House a greased three-jaw air gripper within 80 mm across; heights are from the mounting face. It sits on a 52 mm spigot, 2 mm high, with three bolts (M5 from above or M6 from below) between the jaws and a 4 mm dowel, all on a 62 mm circle. Inside are a 49.7 mm piston, sweeping 8.9 to 26 mm at 6 bar, a 51.9 mm cap on an SB 52 snap ring at 3 mm, and a 19 mm rod bush ending at 32 mm. Three T-shaped jaws, 120 degrees apart, slide radially with soles at 37.5 mm: neck 9.96 wide, foot 17.7 by 8.96 mm, each loaded with 270 N at 70 mm height. A wedge with 7.8 mm arms drops in from above, under a flush 2 mm cover. It takes two M5 air fittings and 4 mm round switches, adjustable in height; 1,000 a year.

The switches need undercut grooves along the whole height. An extrusion in 6061-T6 brings them with the bar, and 1,000 a year pays for its die. The rest is turned and milled, then hard-anodised, since the jaws slide directly in it.

I keep cylinder and jaw guides in one piece, with 5.5 mm of wall between the cylinder's roof and the wedge's chamber. The T-slots are 10 mm wide at the neck and 9 mm high at the foot, which leaves 0.04 mm of play. The foot has 0.4 mm of room a side, so the neck alone guides sideways. Lips up to 5.5 mm deep hold the tilting jaw, and 1 mm radii ease the stress in their corners. A relief 0.5 mm deep in each floor stores grease.

Each mounting hole is 5.1 mm: clear for M5 from above, and still small enough to tap M6 from below. The snap ring's groove, 53.5 mm across, stays 1.25 mm from those threads.

The part in FreeCAD (millimetres):

```python
"""Body."""

import FreeCAD as App
import Part
from FreeCAD import Vector
from math import radians, sqrt, tan

JAWS = 3
PITCH = 360 / JAWS
JAW_ANGLES = [330, 90, 210]
BOLT_ANGLES = [(a - PITCH / 2) % 360 for a in JAW_ANGLES]
STROKE = 8.6  # of the piston
BREAK = 0.3  # broken edges
LEAD_ANGLE = 30  # lead-ins that a seal passes
DRILL_POINT = 140
M3, M5, M6 = (3, 0.5, 2.5), (5, 0.8, 4.2), (6, 1, 5.1)
TAP_ROOM = 1.75  # pitches of drilled hole under a blind thread
BODY_D, BODY_H = 70, 52
RIM_W, RIM_H = 3.5, 2.5  # chamfer round the top
GROOVE_SPREAD = 20  # to each side of a bolt pocket
GROOVE_ANGLES = [a + side * GROOVE_SPREAD for a in (BOLT_ANGLES[0], BOLT_ANGLES[2]) for side in (-1, 1)]
GROOVE_R, GROOVE_D, GROOVE_MOUTH = 31, 4.3, 3.3  # C-slot for 4 mm round cylinder switches
CHANNEL_R, CHANNEL_W = 33.5, 7  # floor of the channel; its sides open at 45 degrees
PROFILE_FILLET = 0.4
GROOVE_SINK_D = 5.1
BOLT_CIRCLE = 62
BOLT_R = BOLT_CIRCLE / 2
POCKET_W, POCKET_DEPTH = 9.5, 12  # for the heads of ISO 4762 M5 bolts
POCKET_Z = BODY_H - POCKET_DEPTH
POCKET_FILLET, SILL_ANGLE = 0.5, 11  # the floor's front edge is broken over this angle
BOLT_MOUTH_D = 5.5
RIM_BREAKS = [(BOLT_ANGLES, BOLT_R, POCKET_W + 2 * BREAK, POCKET_W + 2 * BREAK, BOLT_R),
              (GROOVE_ANGLES, GROOVE_R, GROOVE_SINK_D, GROOVE_MOUTH + 2 * BREAK, BODY_D / 2 - RIM_W)]
BOLT_THREAD = 12  # M6 from below
PIN_D, PIN_DEPTH, PIN_ANGLE = 4, 4, JAW_ANGLES[1]  # for an ISO 2338 4 mm dowel
PIN_DRILL_D, PIN_DRILL_DEPTH = 3.8, 5
NECK_W, FOOT_W, FOOT_H, FOOT_FILLET = 10, 18.5, 9, 1
SOLE_Z = 37.5
NECK_CHAMFER = 0.6  # under the neck's edges, clear of the jaw's root radius
RELIEF_W, RELIEF_DEPTH = 9.5, 0.5  # holds the guide's store of grease
MOUTH_CHAMFER = 0.5  # on the floor's edge, where the jaw comes out
FOOT_END_R = 12  # centre of the T-slot's round inner end
CHAMBER_D, CHAMBER_Z = 19, 32  # H7, one bore that seats the rod bush and guides the wedge's core above it
HOOK_POCKET_R = 14  # centre of the round end of each hook's pocket
COVER_SEAT_D = 35.3
COVER_SEAT_BREAK = 0.2
COVER_T = 2
COVER_Z = BODY_H - COVER_T
SCREW_R = 12.5
SCREW_THREAD = 5
BORE = 50
SPIGOT_D = 52  # H9: centres the gripper on its adapter, and seats the cap
RING_T = 1.5
RING_GROOVE_D = 53.5
RING_GROOVE_W = 1.6
RING_Z = 4 * (RING_GROOVE_D - SPIGOT_D) / 2  # the lip under the ring is four groove depths long
RING_LEAD = 0.6  # leads the cap's seal out of the ring's groove
CAP_Z, CAP_T = RING_Z + RING_T, 4.4
CAP_END_PLAY = 0.1
STEP_Z = CAP_Z + CAP_T + CAP_END_PLAY
BORE_LEAD = 0.8
BORE_RELIEF_Z = 10.7  # the bore is wider up to here, so that the piston's seal passes the lower airway uncut
PISTON_Z, PISTON_H, ROOF_GAP = CAP_Z + CAP_T, 8.5, 0.5
ROOF_Z = PISTON_Z + PISTON_H + STROKE + ROOF_GAP
CLOSE_PORT = (BOLT_ANGLES[1] - GROOVE_SPREAD, 28.5)
OPEN_PORT = (BOLT_ANGLES[1] + GROOVE_SPREAD, 9.5)
PORT_SEAT_D, PORT_SEAT_R = 10, 34
PORT_THREAD = 4.5
DROP_D, DROP_R, DROP_DEPTH = 2.5, 22, 3.5  # from the cylinder's roof up to the upper airway
AIRWAY_D, AIRWAY_DEPTH = 2, PORT_SEAT_R - DROP_R
O, X, Y, Z = Vector(0, 0, 0), Vector(1, 0, 0), Vector(0, 1, 0), Vector(0, 0, 1)


def around(shape, angles):
    """Copies of a shape, turned about z to each of the angles."""
    return [shape.rotated(O, Z, a) for a in angles]


def lead(length):
    """How far a seal's lead-in of that length steps back."""
    return length * tan(radians(LEAD_ANGLE))


def point(d):
    """The length of a drill's point."""
    return d / 2 / tan(radians(DRILL_POINT / 2))


def drilled(thread, depth):
    """How deep the tap drill's full diameter goes for a blind thread."""
    return depth + TAP_ROOM * thread[1]


def polygon_face(points):
    """A flat face inside a closed polygon."""
    return Part.Face(Part.makePolygon(points + points[:1]))


def turned(outline, arc=360):
    """A solid of revolution about z from an outline of (radius, z)."""
    return polygon_face([Vector(x, 0, z) for x, z in outline]).revolve(O, Z, arc)


def drill_hole(d, depth):
    """A blind hole from z = 0 down, with the drill's point."""
    return turned([(0, 0), (0, -depth - point(d)), (d / 2, -depth), (d / 2, 0)])


def countersink(d):
    """A 90 degree cone, d across at z = 0."""
    return turned([(0, 0), (0, -d / 2), (d / 2, 0)])


def tapped_hole(thread, depth, sink_d):
    """A countersunk blind thread from z = 0 down."""
    r, core, end = thread[0] / 2, thread[2] / 2, drilled(thread, depth)
    return turned([(0, 0), (0, -end - point(thread[2])), (core, -end), (core, -depth), (r, -depth), (r, r - sink_d / 2), (sink_d / 2, 0)])


def profile():
    """The extruded profile, with its four switch grooves."""
    flare = BODY_D / 2 - CHANNEL_R + 1
    mouth, channel = GROOVE_MOUTH / 2, CHANNEL_W / 2
    mouth_x = GROOVE_R + sqrt((GROOVE_D / 2) ** 2 - mouth ** 2)
    arc = Part.Arc(Vector(mouth_x, -mouth, 0), Vector(GROOVE_R - GROOVE_D / 2, 0, 0), Vector(mouth_x, mouth, 0))
    sides = Part.makePolygon([Vector(x, y, 0) for x, y in (
        (mouth_x, mouth), (CHANNEL_R, mouth), (CHANNEL_R, channel), (CHANNEL_R + flare, channel + flare),
        (CHANNEL_R + flare, -channel - flare), (CHANNEL_R, -channel), (CHANNEL_R, -mouth), (mouth_x, -mouth))])
    groove = Part.Face(Part.Wire([arc.toShape()] + sides.Edges)).extrude(Vector(0, 0, BODY_H))
    # The cylinder's seam lies in the first groove
    bar = Part.makeCylinder(BODY_D / 2, BODY_H).rotated(O, Z, GROOVE_ANGLES[0])
    bar = bar.cut(around(groove, GROOVE_ANGLES))
    upright = [e for e in bar.Edges if abs(e.CenterOfMass.z - BODY_H / 2) < 1]
    return bar.makeFillet(PROFILE_FILLET, upright)


def cylinder_outline():
    """(radius, z) of the bores that are turned from below."""
    relief = BORE / 2 + lead(BORE_LEAD)
    return [(SPIGOT_D / 2 + lead(BORE_LEAD), 0), (SPIGOT_D / 2, BORE_LEAD), (SPIGOT_D / 2, STEP_Z),
            (relief, STEP_Z), (relief, BORE_RELIEF_Z), (BORE / 2, BORE_RELIEF_Z + BORE_LEAD), (BORE / 2, ROOF_Z),
            (CHAMBER_D / 2 + BREAK, ROOF_Z), (CHAMBER_D / 2, ROOF_Z + BREAK)]


def seat_outline():
    """(radius, z) of the cover's seat and the chamber's lead-in, turned from above."""
    return [(COVER_SEAT_D / 2 + COVER_SEAT_BREAK, BODY_H), (COVER_SEAT_D / 2, BODY_H - COVER_SEAT_BREAK), (COVER_SEAT_D / 2, COVER_Z),
            (CHAMBER_D / 2 + BREAK, COVER_Z), (CHAMBER_D / 2, COVER_Z - BREAK)]


def slot(width, centre, end, z, height):
    """A slot along x from its round end about centre to its flat end, from z up."""
    w = width / 2
    tip = centre - w if end > centre else centre + w
    arc = Part.Arc(Vector(centre, w, z), Vector(tip, 0, z), Vector(centre, -w, z))
    sides = Part.makePolygon([Vector(centre, -w, z), Vector(end, -w, z), Vector(end, w, z), Vector(centre, w, z)])
    return Part.Face(Part.Wire([arc.toShape()] + sides.Edges)).extrude(Vector(0, 0, height))


def slot_edges(shape, z):
    """A slot's edges at height z, without that of its flat end."""
    return [e for e in shape.Edges
            if abs(e.CenterOfMass.z - z) < 0.001 and e.CenterOfMass.x < shape.BoundBox.XMax - 1]


def rim_vee(width):
    """A 90 degree vee, that wide at z = 0, which runs down the top chamfer along x."""
    vee = polygon_face([Vector(0, 0, -width / 2), Vector(0, width / 2 + BREAK, BREAK), Vector(0, -width / 2 - BREAK, BREAK)])
    return vee.extrude(Vector(RIM_W, 0, -RIM_H).normalize() * (2 * RIM_W))


def bolt_pocket():
    """The room of a bolt's head toward +x, with the broken front edge of its floor."""
    r = BODY_D / 2
    pocket = slot(POCKET_W, BOLT_R, BOLT_R + r, POCKET_Z, POCKET_DEPTH)
    pocket = pocket.makeFillet(POCKET_FILLET, slot_edges(pocket, POCKET_Z))
    sill = turned([(r - 2 * BREAK, POCKET_Z + BREAK), (r + BREAK, POCKET_Z - 2 * BREAK), (r + BREAK, POCKET_Z + BREAK)], SILL_ANGLE)
    return pocket.fuse(sill.rotated(O, Z, -SILL_ANGLE / 2)).removeSplitter()


def foot_slot():
    """The room of a jaw's foot toward +x, with its corners rounded."""
    foot = slot(FOOT_W, FOOT_END_R, FOOT_END_R + BODY_D / 2, SOLE_Z, FOOT_H)
    return foot.makeFillet(FOOT_FILLET, slot_edges(foot, SOLE_Z) + slot_edges(foot, SOLE_Z + FOOT_H))


def mouth_chamfer(width, z):
    """What the chamfer takes off a slot's floor at z, toward +x."""
    r = BODY_D / 2
    edge = turned([(r - MOUTH_CHAMFER - BREAK, z + BREAK), (r + BREAK, z - MOUTH_CHAMFER - BREAK), (r + BREAK, z + BREAK)])
    return edge.rotated(O, Z, 180).common(Part.makeBox(BODY_D, width, 2 * BODY_H, Vector(0, -width / 2, -BODY_H)))


r = BODY_D / 2
body = profile()
body = body.cut(turned([(r - RIM_W, BODY_H), (r + RIM_W, BODY_H - 2 * RIM_H), (r + RIM_W, BODY_H)]))

# Bolt pockets; their rims and those of the grooves are broken
body = body.cut(around(bolt_pocket(), BOLT_ANGLES))
for angles, centre, sink_d, width, start in RIM_BREAKS:
    body = body.cut(around(countersink(sink_d).translated(Vector(centre, 0, BODY_H)), angles))
    body = body.cut(around(rim_vee(width).translated(Vector(start, 0, BODY_H)), angles))

# Cylinder, wedge chamber and cover's seat, and the groove for the retaining ring
body = body.cut(turned([(0, 0), *cylinder_outline(), *seat_outline()[::-1], (0, BODY_H)]))
body = body.cut(Part.makeCylinder(RING_GROOVE_D / 2, RING_GROOVE_W, Vector(0, 0, RING_Z)))
body = body.cut(Part.makeCone(SPIGOT_D / 2 + lead(RING_LEAD), SPIGOT_D / 2, RING_LEAD, Vector(0, 0, RING_Z + RING_GROOVE_W)))

# T-slots: neck, the relief in the floor, and foot
for width, z, height in ((NECK_W, SOLE_Z, BODY_H - SOLE_Z), (RELIEF_W, SOLE_Z - RELIEF_DEPTH, RELIEF_DEPTH)):
    body = body.cut(around(Part.makeBox(BODY_D, width, height, Vector(0, -width / 2, z)), JAW_ANGLES))
body = body.cut(around(foot_slot(), JAW_ANGLES))
low, high = NECK_W / 2 + NECK_CHAMFER, NECK_W / 2 - NECK_CHAMFER
roof = SOLE_Z + FOOT_H
neck_edges = polygon_face([Vector(0, -low, roof), Vector(0, low, roof),
                           Vector(0, high, roof + 2 * NECK_CHAMFER), Vector(0, -high, roof + 2 * NECK_CHAMFER)])
body = body.cut(around(neck_edges.extrude(Vector(BODY_D, 0, 0)), JAW_ANGLES)).removeSplitter()
body = body.cut(around(mouth_chamfer(FOOT_W - FOOT_FILLET, SOLE_Z), JAW_ANGLES))
body = body.cut(around(mouth_chamfer(RELIEF_W, SOLE_Z - RELIEF_DEPTH), JAW_ANGLES))

# Pockets that the hooks sink into
body = body.cut(around(slot(NECK_W, HOOK_POCKET_R, 0, CHAMBER_Z, SOLE_Z - CHAMBER_Z), JAW_ANGLES))

# Bolt holes and the cover's threads
body = body.cut(around(Part.makeCylinder(M6[2] / 2, POCKET_Z, Vector(BOLT_R, 0, 0)), BOLT_ANGLES))
body = body.cut(around(countersink(BOLT_MOUTH_D).translated(Vector(BOLT_R, 0, POCKET_Z)), BOLT_ANGLES))
body = body.cut(around(tapped_hole(M3, SCREW_THREAD, M3[0] + BREAK).translated(Vector(SCREW_R, 0, COVER_Z)), BOLT_ANGLES))

# Mounting threads and dowel hole
body = body.cut(around(Part.makeCylinder(M6[0] / 2, BOLT_THREAD, Vector(BOLT_R, 0, 0)), BOLT_ANGLES))
body = body.cut(around(countersink(M6[0] + BREAK).rotated(O, X, 180).translated(Vector(BOLT_R, 0, 0)), BOLT_ANGLES))
for tool in (Part.makeCylinder(PIN_D / 2, PIN_DEPTH),
             drill_hole(PIN_DRILL_D, PIN_DRILL_DEPTH).rotated(O, X, 180),
             countersink(PIN_D + 2 * BREAK).rotated(O, X, 180)):
    body = body.cut(around(tool.translated(Vector(BOLT_R, 0, 0)), [PIN_ANGLE]))

# Air ports
for angle, z in (CLOSE_PORT, OPEN_PORT):
    for tool in (Part.makeCylinder(PORT_SEAT_D / 2, r - PORT_SEAT_R + 1),
                 tapped_hole(M5, PORT_THREAD, M5[0] + BREAK),
                 drill_hole(AIRWAY_D, AIRWAY_DEPTH)):
        body = body.cut(around(tool.rotated(O, Y, 90).translated(Vector(PORT_SEAT_R, 0, z)), [angle]))
drop = drill_hole(DROP_D, DROP_DEPTH).rotated(O, X, 180).translated(Vector(DROP_R, 0, ROOF_Z))
body = body.cut(around(drop, [CLOSE_PORT[0]]))

result = body.removeSplitter()
Part.show(result)
```
